The chassis carries every unit of a 3 kg suction pool cleaner in chlorinated water. Datum: centre, floor at z 0; x and y are mirrored unless signed.

Bearings 12 × 21 × 5: impellers at x 82, y 0, undersides z 56 and 86; drive shafts at x 100.5 to 105.5, z 112.

Screws 3.5 mm, as (x, y) and face z: turbine housings (40, 46) 109.5 and (99, 26.5) 112; covers (63, −56) and (63, +33) 75; shoulders (128, 60) 116, from below; inlet (0, 32) 22.5; shrouds (57, 77) and (125, 69) 22; ballast (0, 50) 41.5. End faces: guards x 165.5, y 14, z 30; side plates x 166, y 0, z 54.

A 43 mm duct passes the centre. The front cover's heels bear at (63, −26), z 75.3. Gearbox prongs lie in the troughs' outer ends from x 106.5, at y 10.8 to 15.2. Wheel pins reach in to x 152.7 at y 56, z 43.5. Impellers sweep radius 67 below z 24; their vanes reach radius 36 at z 52. Six floats with 10.4 mm bores need locating. Lifting loads it with 100 N. 100,000 a year.

One piece has to hold the shaft lines and some thirty screw points in register, so I mould it in ABS. The tool parts along the top of the deck, with a slide at each end for the side bosses.

The deck is a 3 mm skin that arches over each impeller, so it is stiff without a second layer. A tower in each arch holds both impeller bearings on one axis. They press in from above and below on short lands without draft.

The drive shafts lie in troughs that are open at the top. The finished turbine can then be lowered in, and the housing above closes them. A 6 mm hole in each trough's floor drains it and vents the impeller's well.

Screw posts are hollow below their pilot holes, which avoids thick sections. Bulkheads 2.2 mm thick at the top run out to the shoulder posts and stiffen the deck. The floats sit on six hollow posts.

The well's inside has a radius of 37.1 mm at z 52, so the vanes clear it by 1.1 mm, and still by about 1 mm when the impeller rises by its 0.3 mm of end play. A well 1 mm smaller in radius would clear them by only 0.1 mm, and they would rub on that rise.

The model, in CadQuery:

```python
"""Chassis."""

from math import atan2, copysign, cos, hypot, radians, sin, tan
import cadquery as cq

WALL, SKIN = 2.5, 3  # of the inner housings; of the deck and all covers
DRAFT, RIB_DRAFT = 1, 0.6
LAND, PRESS = 2.8, 0.08  # a moulded seat grips on a short land without draft, with this interference
SCREW_PILOT = 2.8
SCREW_CLEAR = 3.9
SCREW_GRIP = 12
BOSS_D = 7.5
VENT_D, VENT_X = 6, 62  # a hole in each trough's floor drains it and lets the air out of the impeller's well
SHAFT_Z = 112  # turbine, drive shafts, layshafts and pulleys
AXLE_Y = 56
IMPELLER_X = 82
BEARING = (12, 21, 5)
TAB_Z = 75
FRONT_POST = (63, -56)
REAR_POST = (63, 33)
TAB_HEEL = 30
TOWER_X, TOWER_Y, TOWER_TOP = 128, 60, 116  # the shoulders stand on these
DECK_Z, DECK_HALF, DECK_END, NOSE_GAP = 44.5, 64, 155.5, 47
VAULT = [(43, DECK_Z), (66, 57, 90), (106, 62, 8), (134, 56, 90), (DECK_END + 10, 41)]  # the deck arches over each impeller
BROW_R = 104
BROW_EDGE = [(25, 36), (66, 48, 90), (106, 48, 60), (135, 40, 60), (160, 22)]  # the shroud hangs under it
WELL = [(0, 30), (53, 30), (35, 62, 6), (0, 62)]  # the bell over the impeller's dome; it clears the vanes by 1.1
SKIRT_R, SKIRT_Z = 72, 34
END_WALL_HALF, END_WALL_Z = 40, 23
TROUGH_R, TROUGH_START, TROUGH_END = 16.5, 47, 114  # the drive shaft lies in it
BULKHEAD_TOP, BULKHEAD_START, BULKHEAD_END, BULKHEAD_THICK = 104, 72, 152, 2.2
HOUSING_POST, ARM_POST = (40, 46), (99, 26.5)  # for the turbine housings and their arms
GUARD_BOSS, GUARD_BOSS_END, PLATE_BOSS_Z = (14, 30), 165.5, 54
IMPELLER_BEARINGS_Z = (56, 86)
SHROUD_BOSS_R, SHROUD_BOSS_ANGLES = 81, (-108, -58)
INLET_SCREW_Y = 32
BALLAST_Y = 50
FLOAT_Z, FLOAT_POST_D, FLOAT_POST_HEIGHT = 62, 10, 42
FLOAT_AT = (92.5, 50.5)
END_FLOAT_AT = (133.5, -39.5)
SHROUD = [(75, 19), (90, 19, 5), (100, 36, 40), (103.5, 54)]  # radius and height of the outside
INLET_SEAT_Z = 20
PLATE_X = 166
DUCT_BORE = 38
DRIVE_BEARING_X = 100.5
PRONG_Y = (10.8, 15.2)
TOP, SIDE, FRONT = "XY", "YZ", "XZ"  # heights on them run along +z, +x and -y


def outline(points, plane=TOP, at=0.0, grow=0.0):
    """A closed wire through points (u, v) or (u, v, corner radius), grown outward by grow."""
    corners = [cq.Vector(p[0], p[1], 0) for p in points]
    hand = copysign(1, sum(a.x * b.y - a.y * b.x for a, b in zip(corners, corners[1:] + corners[:1])))
    marks = []
    for k, corner in enumerate(corners):
        into, out = (corner - corners[k - 1]).normalized(), (corners[(k + 1) % len(corners)] - corner).normalized()
        turn = atan2(into.cross(out).z, into.dot(out))
        outward = cq.Vector((into + out).y, -(into + out).x, 0).normalized() * hand
        corner = corner + outward * (grow / cos(turn / 2))
        if len(points[k]) < 3 or abs(turn) < 1e-4:
            marks.append([corner])
            continue
        convex = copysign(1, turn * hand)
        radius = max(points[k][2] + grow * convex, 0.3)
        run = radius * tan(abs(turn) / 2)
        marks.append([corner - into * run, corner - outward * (convex * radius * (1 / cos(turn / 2) - 1)), corner + out * run])
    path = cq.Workplane(plane).workplane(offset=at).moveTo(marks[0][0].x, marks[0][0].y)
    for k, mark in enumerate(marks):
        if k > 0:
            path = path.lineTo(mark[0].x, mark[0].y)
        if len(mark) > 1:
            path = path.threePointArc((mark[1].x, mark[1].y), (mark[2].x, mark[2].y))
    return path.close()


def both(half):
    """A whole outline from its right half, whose ends lie on the middle line."""
    ends = [[p] if abs(p[1] - q[1]) > 1e-6 else [] for p, q in ((half[0], half[1]), (half[-1], half[-2]))]
    return ends[0] + half[1:-1] + ends[1] + [(-p[0], *p[1:]) for p in half[-2:0:-1]]


def box(u0, u1, v0, v1, radius=0):
    return [(u, v, radius) if radius else (u, v) for u, v in ((u0, v0), (u1, v0), (u1, v1), (u0, v1))]


def polar(radius, angle, centre=(0, 0)):
    return (centre[0] + radius * cos(radians(angle)), centre[1] + radius * sin(radians(angle)))


def prism(points, start, end, plane=TOP, draft=DRAFT, grow=0.0):
    """An outline extruded from start to end; it narrows on the way by draft."""
    foot = outline(points, plane, start, grow)
    if not draft:
        return foot.extrude(end - start)
    head = outline(points, plane, end, grow - abs(end - start) * tan(radians(draft)))
    return cq.Workplane(obj=cq.Solid.makeLoft([foot.val(), head.val()], True))


def turned(points, centre=(0, 0), plane=TOP):
    """An outline of (radius, height) revolved about the normal of plane."""
    feature = outline(points, FRONT).revolve(360, (0, 0, 0), (0, 1, 0))
    place = cq.Location(cq.Plane.named(plane)) * cq.Location(cq.Vector(centre[0], centre[1], 0))
    return cq.Workplane(obj=feature.val().moved(place))


def peg(diameter, start, end, centre=(0, 0), plane=TOP, draft=DRAFT):
    """A round boss or hole from start to end; it narrows on the way by draft."""
    return turned([(0, start), (diameter / 2, start), (diameter / 2 - abs(end - start) * tan(radians(draft)), end), (0, end)], centre, plane)


def rod(diameter, start, end, centre=(0, 0), plane=TOP):
    return peg(diameter, start, end, centre, plane, 0)


def seat(diameter, floor, mouth, centre=(0, 0), plane=TOP):
    """The room for a bearing that is pressed in: a land at the floor, and a lead-in from the mouth."""
    radius, way = (diameter - PRESS) / 2, copysign(1, mouth - floor)
    return turned([(0, floor), (radius, floor), (radius, floor + way * LAND), (radius + abs(mouth - floor) * tan(radians(DRAFT)), mouth), (0, mouth)],
        centre, plane)


def brick(x0, x1, y0, y1, z0, z1):
    return cq.Workplane().box(x1 - x0, y1 - y0, z1 - z0, centered=False).translate((x0, y0, z0))


def group(*features):
    """Several features on one stack, to be added or cut together."""
    return cq.Workplane().newObject([feature.val() for feature in features])


def common(first, *others):
    for other in others:
        first = first.intersect(other)
    return first


def paired(shape, plane=SIDE):
    return [shape, shape.mirror(plane)]


def corners(x, y):
    return [(x, y), (x, -y), (-x, y), (-x, -y)]


def pilot(mouth, way, centre, plane=TOP, grip=SCREW_GRIP, diameter=SCREW_PILOT):
    """The cored hole for a thread-forming screw that goes in at mouth."""
    return peg(diameter + 0.1, mouth - way / 2, mouth + way * grip, centre, plane, RIB_DRAFT)


def vault(depth=0.0, reach=130):
    """All that lies under the chassis' deck, depth below its top."""
    return prism(both([(0, -20), (VAULT[-1][0] + 40, -20), (VAULT[-1][0] + 40, VAULT[-1][1]), *VAULT[::-1], (0, DECK_Z)]), -reach, reach, FRONT, 0,
        -depth)


def well(depth=0.0):
    foot, crown = WELL[1], WELL[2]
    return turned([(0, foot[1] - depth), (foot[0] - depth * 0.6, foot[1] - depth), (crown[0] - depth * 0.6, crown[1] - depth, crown[2] - depth),
        (0, crown[1] - depth)], (IMPELLER_X, 0))


def under_brow():
    return prism([(BROW_EDGE[0][0], 0), *BROW_EDGE, (BROW_EDGE[-1][0], 0)], -130, 130, FRONT, 0)


def shroud_screws():
    return [polar(SHROUD_BOSS_R, angle, (IMPELLER_X, 0)) for angle in SHROUD_BOSS_ANGLES]


def chassis_posts():
    """Where the right half's screw posts stand, and how high."""
    ways = (1, -1)
    return [((HOUSING_POST[0], way * HOUSING_POST[1]), SHAFT_Z - WALL) for way in ways] + [((ARM_POST[0], way * ARM_POST[1]), SHAFT_Z)
        for way in ways] + [(FRONT_POST, TAB_Z - 0.05), (REAR_POST, TAB_Z - 0.05)]


def tower_rooms():
    return [peg(7.6, TOWER_TOP - 3, 30, (TOWER_X, way * TOWER_Y), draft=-DRAFT) for way in (1, -1)]


def bulkheads():
    """The walls of one quarter: beside the turbine, round the impeller to the shoulder's tower, and on to the track."""
    half, radius, flare = BULKHEAD_THICK / 2, hypot(TOWER_X - IMPELLER_X, TOWER_Y), (BULKHEAD_TOP - 40) * tan(radians(RIB_DRAFT))
    hoop = turned([(radius - half - flare, 40), (radius + half + flare, 40), (radius + half, BULKHEAD_TOP), (radius - half, BULKHEAD_TOP)],
        (IMPELLER_X, 0))
    wall = lambda *sides: prism(box(*sides), BULKHEAD_TOP, 40, draft=-RIB_DRAFT)
    return [wall(TROUGH_START + 0.4, TROUGH_START + 0.4 + 2 * half, TROUGH_R + 1, DECK_HALF - 3), common(hoop, wall(BULKHEAD_START, TOWER_X, 30, 90)),
        wall(TOWER_X, BULKHEAD_END, TOWER_Y - half, TOWER_Y + half)]


centre, (low, high) = (IMPELLER_X, 0), IMPELLER_BEARINGS_Z
race, width = BEARING[1] / 2, BEARING[2]

# what stands on the deck
chassis = (
    prism(box(TROUGH_START, TROUGH_END, -TROUGH_R - 2, TROUGH_R + 2, 2), SHAFT_Z, 40, draft=-RIB_DRAFT)
    .cut(prism(box(TROUGH_START + 1.8, DRIVE_BEARING_X + 1.2, -TROUGH_R, TROUGH_R, 1), SHAFT_Z + 1, 39, draft=RIB_DRAFT))
    .cut(prism(box(DRIVE_BEARING_X + width - 1.2, TROUGH_END + 5, -PRONG_Y[1] - 0.15, PRONG_Y[1] + 0.15, 1), SHAFT_Z + 1, 39, draft=RIB_DRAFT))
    .cut(group(rod(2 * race, DRIVE_BEARING_X, TROUGH_END, (0, SHAFT_Z), SIDE), rod(16, TROUGH_START - 2, TROUGH_START + 4, (0, SHAFT_Z), SIDE)))
    .union(group(*[peg(BOSS_D, top, 40, spot, draft=-1.3) for spot, top in chassis_posts()]))
    .union(group(*[prism(box(ARM_POST[0] - 0.8, ARM_POST[0] + 0.8, *sorted((way * (TROUGH_R + 1), way * (ARM_POST[1] - 2)))), SHAFT_Z, 40,
        draft=-RIB_DRAFT) for way in (1, -1)]))
    .union(group(*[peg(11.6, TOWER_TOP, 40, (TOWER_X, way * TOWER_Y), draft=-DRAFT) for way in (1, -1)]))
    .union(group(*[wall for one in bulkheads() for wall in paired(one, FRONT)]))
)
rest, rest_top = (FRONT_POST[0], FRONT_POST[1] + TAB_HEEL), TAB_Z + (TAB_HEEL - 4) * tan(radians(RIB_DRAFT))
chassis = chassis.union(peg(BOSS_D, rest_top, 40, rest, draft=-DRAFT))

# the deck, its brows and the impeller's well
plan = common(peg(2 * BROW_R, 63, 15, centre),
    brick(NOSE_GAP, DECK_END, -130, 130, 15, 70)).union(brick(0, NOSE_GAP + 1, -DECK_HALF, DECK_HALF, 15, 70))
chassis = chassis.union(common(plan, vault())).union(well())
for spot, top in chassis_posts():
    chassis = chassis.cut(group(pilot(top, -1, spot), peg(3.6, top - SCREW_GRIP - 2, 38, spot, draft=-1.2)))
chassis = chassis.cut(group(vault(SKIN), well(SKIN), peg(3.6, rest_top - WALL, 50, rest, draft=-DRAFT)))
brow = turned([(BROW_R - 3, 63), (BROW_R, 63), (BROW_R - 48 * tan(radians(DRAFT)), 15), (BROW_R - 2.4, 15)], centre)
chassis = chassis.union(common(brow, vault(WALL / 2), brick(NOSE_GAP, DECK_END, -130, 130, 15, 70)).cut(under_brow()))
skirt = turned([(SKIRT_R, SKIRT_Z), (SKIRT_R + 1.6, SKIRT_Z), (SKIRT_R + 2, 63), (SKIRT_R - 0.4, 63)], centre)
chassis = chassis.union(common(skirt, vault(WALL / 2), prism(box(NOSE_GAP - 12, DECK_END - 0.5, -90, 90), 63, SKIRT_Z)))

# the impeller's tower
chassis = (
    chassis
    .union(turned([(0, low), (race + 2.3, low), (race + 2.6, WELL[2][1] - 1), (race + 2.1, high + width), (0, high + width)], centre))
    .cut(group(seat(2 * race, low + width, low - 1, centre), seat(2 * race, high, high + width + 1, centre), peg(2 * race - 2.2, high, low, centre)))
    .cut(rod(VENT_D, low, WELL[2][1] + 1, (VENT_X, 0)))
)

# the end wall
chassis = (
    chassis
    .union(prism([(DECK_END - 2.6, DECK_Z + 1), (DECK_END - 2.3, END_WALL_Z), (DECK_END, END_WALL_Z), (DECK_END, DECK_Z + 1)], -END_WALL_HALF,
        END_WALL_HALF, FRONT, 0))
    .union(prism([(DECK_END - 2.8, DECK_Z), (DECK_END - 2.5, PLATE_BOSS_Z + 6), (DECK_END, PLATE_BOSS_Z + 6), (DECK_END, DECK_Z)], -8, 8, FRONT, 0))
)
for spot, end in [((0, PLATE_BOSS_Z), PLATE_X)] + [((way * GUARD_BOSS[0], GUARD_BOSS[1]), GUARD_BOSS_END) for way in (1, -1)]:
    chassis = chassis.union(peg(BOSS_D + 0.4, DECK_END - 1, end, spot, SIDE)).cut(pilot(end, -1, spot, SIDE, end - DECK_END + 1.1))

# bosses under the deck
hanging = [((x, way * y), SHROUD[0][1] + SKIN) for x, y in shroud_screws() for way in (1, -1)] + [
    ((0, way * INLET_SCREW_Y), INLET_SEAT_Z + WALL) for way in (1, -1)]
for spot, foot in hanging:
    chassis = (
        chassis
        .union(common(peg(BOSS_D, foot, 63, spot, draft=-DRAFT), vault(WALL / 2)))
        .cut(group(pilot(foot, 1, spot), peg(3.2, foot + SCREW_GRIP + 2, 66, spot, draft=-DRAFT)))
    )

# holes and cores
chassis = chassis.cut(group(*tower_rooms(), *[rod(SCREW_CLEAR, TOWER_TOP - 4, TOWER_TOP + 1, (TOWER_X, way * TOWER_Y)) for way in (1, -1)]))
for spot in ((0, BALLAST_Y), (0, -BALLAST_Y)):
    chassis = chassis.union(peg(BOSS_D + 0.4, DECK_Z - 1, DECK_Z - SKIN + SCREW_GRIP + 1.5, spot)).cut(pilot(DECK_Z - SKIN, 1, spot))
chassis = (
    chassis
    .cut(group(rod(DUCT_BORE + 2 * WALL + 1, 35, 50),
        *[brick(DECK_END - 3.5, 170, way * AXLE_Y - 8, way * AXLE_Y + 8, 30, 55) for way in (1, -1)]))
    .intersect(brick(0, 200, -130, 130, 0, 150))
    .mirror(SIDE, union=True)
)

# a post for each float
spots, top = [*corners(*FLOAT_AT), END_FLOAT_AT, (-END_FLOAT_AT[0], -END_FLOAT_AT[1])], FLOAT_Z + FLOAT_POST_HEIGHT
chassis = (
    chassis
    .union(group(*[peg(FLOAT_POST_D, top, 50, spot, draft=-RIB_DRAFT).cut(vault(WALL / 2)) for spot in spots]))
    .cut(group(*[peg(FLOAT_POST_D - 4, top - 2, 50, spot, draft=-RIB_DRAFT) for spot in spots]))
)

result = chassis
```
